Requirements for the seal between a servo motor's rear housing and its screwed cover, a joint that a hire depot opens again and again:

- Cover face 69.8 mm square with 6 mm corner radius; walls on both sides about 3.1 mm wide.
- Four M3 screws at x, y = ±29.5 mm from the centre, with solid bosses round them. Inward from the screw's centre the bosses reach 3 mm in the housing and 4.5 mm in the cover, whose holes are 4.6 mm wide at the joint.
- The joint closes to a gap of 0.8 mm, set by the tightening of the screws; there is no metal stop.
- Centring lips on the cover pass inside the gasket; their outer faces lie 31.3 mm from the centre lines.
- Oil mist and dust outside; allow for 100 °C.
- 5,000 a year.

Nitrile would bear the oil, but at 100 °C it hardens and takes a set over the years. This joint must spring back each time it is opened, so I use FKM sheet. A flat shape in this number is cut with a steel-rule die.

The sheet is 1 mm thick, so the 0.8 mm gap squeezes it by 20 per cent. As no metal stops the cover there, the screws must be tightened evenly, and only until the gap is 0.8 mm. The frame is 3.1 mm wide, matching the walls, and its inner edge at 31.8 mm clears the lips by 0.5 mm.

At the corners the web widens into eyes round 3.4 mm holes, again with 3.1 mm of rubber on the inner side. Only part of that rubber is squeezed: the cover's hole ends 2.3 mm from the screw's centre and the housing's boss 3 mm from it, which leaves a ring 0.7 mm wide to seal the screws off from the inside. This is the narrowest place of the seal.

The part in FreeCAD (millimetres):

```python
"""Cover gasket."""

import FreeCAD as App
import Part
from FreeCAD import Vector

CORNER_R = 6
GASKET_T = 1
GASKET_SQUARE = 69.8
GASKET_WEB = 3.1
CORNER_SCREWS = 59  # square of the cover screws
M3_CLEAR = 3.4


def grid(width, height):
    return [(sx * width / 2, sy * height / 2) for sx, sy in ((1, 1), (-1, 1), (-1, -1), (1, -1))]


def upright_edges(shape):
    return [e for e in shape.Edges if abs(e.CenterOfMass.z - GASKET_T / 2) < 0.01]


def square_plate(size, x=0, y=0):
    return Part.makeBox(size, size, GASKET_T, Vector(x - size / 2, y - size / 2, 0))


def rounded_plate(size, radius, x=0, y=0):
    plate = square_plate(size, x, y)
    return plate.makeFillet(radius, upright_edges(plate))


CORNERS = grid(CORNER_SCREWS, CORNER_SCREWS)

eye = M3_CLEAR / 2 + GASKET_WEB
gasket = rounded_plate(GASKET_SQUARE, CORNER_R)

opening = square_plate(GASKET_SQUARE - 2 * GASKET_WEB)
for x, y in grid(CORNER_SCREWS + 2 * eye, CORNER_SCREWS + 2 * eye):
    opening = opening.cut(rounded_plate(4 * eye, eye, x, y))
opening = opening.makeFillet(1, [
    e for e in upright_edges(opening)
    if max(abs(e.CenterOfMass.x), abs(e.CenterOfMass.y)) > CORNER_SCREWS / 2 + 1
])
gasket = gasket.cut(opening)

for x, y in CORNERS:
    gasket = gasket.cut(Part.makeCylinder(M3_CLEAR / 2, GASKET_T + 2, Vector(x, y, -1)))

result = gasket
Part.show(result)
```
